- Sliding pad that guides a forklift's mast and carriage sideways.
- It sits in the end of a 40 mm steel roller journal and rubs on the flat, greased steel web of a rail.
- Measured from the plate that carries the journal: journal end 28.5 mm, pad face 30 mm, rail web 30.5 mm. The roller's hard inner ring, which sits round the journal, ends at up to 29 mm.
- The pocket will be cut to suit the pad, at most 28 mm across and 12 mm deep. Some pockets grip the pad, with shims behind it; others let it slide, set by an M12 screw.
- Side load up to 2.5 kN, from a 1,500 kg pallet standing off centre. Sliding speed about 50 mm/s over 1,455 mm.
- The web must not be scored. Dust is present.
- 1,600 a year; one pattern for all places.

A rail is welded into the mast and a pad is not, so the pad has to be the part that wears. Phosphor bronze runs well on greased steel and is turned straight from bar.

The pad is a plain disc, 25 mm in diameter and 10 mm long. That leaves 7.5 mm of journal wall around it. Its flat face is 23.4 mm across, so 2.5 kN presses with 2,500 / 430 = 5.8 MPa, a modest load at this speed.

About 8.5 mm sits in the pocket and 1.5 mm stands out. The roller's inner ring ends up to 0.5 mm beyond the journal, so the pad can wear by only 30 - 29 = 1 mm before that hard ring reaches its level and can score the web. Shims or the screw must bring the pad forward before then.

Both ends have the same 0.8 mm chamfer. It leads the pad into a tight pocket, keeps a sharp edge off the web, and means the pad can't be fitted the wrong way round.

The model, in FreeCAD:

```python
"""Thrust pad. Slides on the greased web, and guides mast and carriage sideways.

z = 0 is the end in the pocket, 20 mm from the plate that carries the journal; +z points to the web.
"""

import FreeCAD as App
import Part
from FreeCAD import Vector

THRUST_PAD = (25, 10)


def section(points):
    """Half the section of a round piece, as (diameter, z), to be revolved about z."""
    corners = [Vector(p[0] / 2, 0, p[1]) for p in points]
    return Part.Face(Part.makePolygon(corners + corners[:1]))


d, high = THRUST_PAD
pad = section([(0, 0), (d - 1.6, 0), (d, 0.8), (d, high - 0.8), (d - 1.6, high), (0, high)])

result = pad.revolve(Vector(0, 0, 0), Vector(0, 0, 1), 360)
Part.show(result)
```
